On top of a camera boom's first pivot there is an open bore with a screw head in it. It collects dirt and looks unfinished. Cover it, but let a service engineer reach the screw without tools.

The bore is Ø17 mm, in the flat top of a white painted aluminium link. The screw head, Ø13, ends 8.5 mm below that face. The link's end is rounded to about 22 mm radius. The pole's boss beneath the link is Ø50, and the cover should match it in plan. Toward the boom the link's top starts to rise 25.6 mm from the pivot's axis.

The link swings by hand; no load acts on the cover. 60 a year, wiped with disinfectant.

Nothing loads this cover, and 60 a year do not justify a mould, so it is sintered in PA12 and painted white like the link.

It is a disc with a plug under it. The disc is Ø50, the size of the boss below, so pole and pivot read as one column. It overhangs the link's rounded end by about 3 mm, which gives the fingers an edge to lift. Toward the boom it stops 0.6 mm before the link's top begins to rise. It is 6 mm thick, with an R2 upper edge that wipes clean.

The plug is Ø16.5 in the Ø17 bore, loose enough to drop in after painting. It is 8 mm long, so 0.5 mm remains above the screw head and the disc sits down on the link. A chamfer leads it in. Its own weight holds it.

The part in CadQuery (millimetres):

```python
"""Pivot cap."""

import cadquery as cq

LEAD = 0.5  # lead-in chamfer
POLE_BOSS = 50

cap = cq.Workplane("XY").circle(POLE_BOSS / 2).extrude(6).edges(">Z").fillet(2)
pin = cq.Workplane("XY").circle(16.5 / 2).extrude(-8).edges("<Z").chamfer(LEAD)

result = cap.union(pin)
```
